- The nut by which the user tightens a coping saw's blade with the fingers.
- Datum: the end face of the sleeve it bears on. The sleeve is 11.93 mm across, with a mouth 8.5 wide and 6.3 deep to centre the knob.
- The blade holder's M6 x 1 tail comes through the sleeve. Its end stands 3.2 mm beyond the datum with the blade slack and 12.2 at full draw, and must stay covered.
- Pull: 250 N in use, up to 500 N by mistake. 250 N may take no more than 0.5 N m, and the setting must hold by itself.
- Diameter at most 30 mm, so that the saw lies flat on its handle.
- Bare hands, damp air. 1,000 a year.

Torque decides the layout. The M6 x 1 thread and the sleeve's face, at a mean radius of 5.1 mm and a friction of 0.15, need 250 × 1.39 mm = 0.35 N m. On a 19 mm ring that is 37 N at the fingertips. Shallow flutes in six groups give grip, and 13 mm flats, 3 mm long, take a thin spanner such as a 2 mm cone spanner; an ordinary one is too thick. The same friction holds the setting.

A pilot 8.46 mm across and 6 long centres the knob in the sleeve. The thread runs through pilot and body for 12.7 mm, so the tail has about 9 mm of engagement when the blade is slack.

At full draw the tail reaches 5.5 mm into an open socket in the outer end. The knob is 13.2 mm long beyond the sleeve, so the tail stays 1 mm inside. The socket is threaded M14 x 1.

Loads are small, so 6061-T6 will do. It is turned and threaded from both ends, then flats and flutes are milled and it is anodised.

CAD program (CadQuery, mm):

```python
"""Tension knob. Tension nut. Friction on the sleeve's end keeps its setting."""

import math

import cadquery as cq

EDGE = 0.5
FIT = 0.04
BREAK = 0.3
PILOT_D = 8.5
PILOT_L = 6
HOLDER_D = 6
NECK_D, NECK_L, HEX_AF, HEX_L, RING_D, RING_L = 15, 2.2, 13, 3, 19, 8
FLUTES, FLUTE_D, FLUTE_DEPTH = 7, 2, 0.2  # to each of six fields; round like the cutter
SOCKET_D = 14
SOCKET_L = 6.5
RELIEF_D = 14.2
RELIEF_W = 1.6
RING_Z = NECK_L + HEX_L
KNOB_L = RING_Z + RING_L
SOCKET_Z = KNOB_L - SOCKET_L
FLUTE_STEP = 60 / (FLUTES + 1)


def turned(*points):
    """A profile of (radius, z), revolved about z."""
    return cq.Workplane("XZ").polyline(points).close().revolve(360, (0, 0, 0), (0, 1, 0))


def fluted_blank():
    """The knob's outside: neck, spanner flats and fluted ring."""
    neck, ring = NECK_D / 2, RING_D / 2
    blank = turned(
        (0, 0), (neck - BREAK, 0), (neck, BREAK), (neck, RING_Z),
        (ring - EDGE, RING_Z), (ring, RING_Z + EDGE),
        (ring, KNOB_L - EDGE), (ring - EDGE, KNOB_L), (0, KNOB_L),
    )
    flats = (  # spanner flats
        cq.Workplane("XY", origin=(0, 0, RING_Z))
        .circle(ring)
        .polygon(6, HEX_AF / math.cos(math.radians(30)))
        .extrude(-HEX_L)
        .rotate((0, 0, 0), (0, 0, 1), 30)
    )
    blank = blank.cut(flats)
    for flute in range(1, FLUTES + 1):  # a plain strip stands over each corner of the flats
        cutters = (
            cq.Workplane("XY", origin=(0, 0, RING_Z))
            .polarArray(ring - FLUTE_DEPTH + FLUTE_D / 2, 30 + flute * FLUTE_STEP, 360, 6)
            .circle(FLUTE_D / 2)
            .extrude(RING_L)
        )
        blank = blank.cut(cutters)
    return blank


pilot, tapped, socket, relief = (PILOT_D - FIT) / 2, HOLDER_D / 2, SOCKET_D / 2, RELIEF_D / 2
spigot = cq.Workplane("XY").circle(pilot).extrude(-PILOT_L).faces("<Z").edges().chamfer(BREAK)
bore = turned(
    (0, -PILOT_L), (tapped, -PILOT_L), (tapped, SOCKET_Z),
    (relief, SOCKET_Z), (relief, SOCKET_Z + RELIEF_W), (socket, SOCKET_Z + RELIEF_W),
    (socket, KNOB_L - BREAK), (socket + BREAK, KNOB_L), (0, KNOB_L),
)
knob = fluted_blank().union(spigot).cut(bore)

result = knob
```
